A welding robot's waist is turned by a servo motor standing upright, and this pinion takes the motor's torque to a large gear beside it. Measured down from the motor's mounting face, the 22 mm shaft has a shoulder at 6 mm and ends at 55 mm; it carries a 6 mm key, and an M6 screw with a 28 mm washer goes into its end. The mating gear has 82 teeth of module 2 and 20° pressure angle, thinned by 0.08 mm for backlash. Its teeth lie between 34 and 54 mm down, on an axis 104 mm away. The pinion goes in with the motor through a 56 mm bore. It sees 21 N m at peak and 3,480 rpm, in grease, and 300 are needed a year.

The centre distance fixes the tooth count: 2 × 104 / 2 − 82 = 22. At peak the teeth carry 21 / 0.022 = 960 N, which is only about 75 MPa at the root over 20 mm of face. Wear at 3,480 rpm matters more, so I choose 16MnCr5, turned, hobbed and case-hardened.

The toothed part is 22 mm wide and overlaps the gear by 0.5 mm above and 1.5 mm below, so a small error in height costs no contact. Above it a plain 36 mm hub reaches up to the shaft's shoulder. The hub is smaller than the 39 mm root circle, so the hob runs out freely, and 4.2 mm of metal remains over the keyway. The keyway lies under a tooth, where the rim is thickest.

The pinion is 49.5 mm long and ends 0.5 mm beyond the shaft, so the washer clamps the pinion and not the shaft's end. Its 48 mm tip circle passes the 56 mm bore.

The model, in CadQuery:

```python
"""Waist pinion. z = 0 is its hub's end at the shaft's shoulder, 6 below the motor's mounting face, and z runs down toward the shaft's end."""

import math
import cadquery as cq


def polar(radius, angle):
    return radius * math.cos(math.radians(angle)), radius * math.sin(math.radians(angle))


# AC servo motor 130 frame, 2500 W, 8 N m, 3000 rpm, 24 V brake 16 N m, absolute encoder, IP65
PILOT_HEIGHT, SHAFT, REACH, KEY = 5, 22, 55, 6
KEYWAY = {3: 1.4, 5: 2.3, 6: 2.8}  # DIN 6885: the hub's keyway depth for each width of key
MODULE = 2
PINION_TEETH = 22
BACKLASH = 0.08
SHAFT_SHOULDER = PILOT_HEIGHT + 1  # the pinion is drawn against it
PINION_FACE, PINION_HUB, PINION_LENGTH = 22, 36, REACH - SHAFT_SHOULDER + 0.5


def spur_teeth(workplane, teeth):
    """Involute teeth of 20 degrees, the first one on the x axis."""
    pitch = MODULE * teeth / 2
    base, root, tip = pitch * math.cos(math.radians(20)), pitch - 1.25 * MODULE, pitch + MODULE
    middle = (base + tip) / 2

    def involute(r):
        a = math.acos(min(base / r, 1))
        return math.tan(a) - a

    def half(r):
        return math.degrees((math.pi * MODULE / 2 - BACKLASH) / (2 * pitch) + involute(pitch) - involute(r))

    for k in range(teeth):

        def at(r, side):
            return polar(r, 360 * k / teeth + side * half(r))

        workplane = workplane.lineTo(*at(root, -1)) if k else workplane.moveTo(*at(root, -1))
        workplane = (
            workplane.lineTo(*at(base, -1))
            .threePointArc(at(middle, -1), at(tip, -1))
            .lineTo(*at(tip, 1))
            .threePointArc(at(middle, 1), at(base, 1))
            .lineTo(*at(root, 1))
        )
    return workplane.close()


hub = cq.Workplane("XY").circle(PINION_HUB / 2).extrude(PINION_LENGTH - PINION_FACE)
gear = spur_teeth(cq.Workplane("XY", origin=(0, 0, PINION_LENGTH - PINION_FACE)), PINION_TEETH).extrude(PINION_FACE)
bore = cq.Workplane("XY").circle(SHAFT / 2 + 0.01).extrude(PINION_LENGTH)
keyway = cq.Workplane("XY").box(SHAFT / 2 + KEYWAY[KEY], KEY, PINION_LENGTH, centered=(False, True, False))

pinion = hub.union(gear).cut(bore).cut(keyway)

result = pinion
```
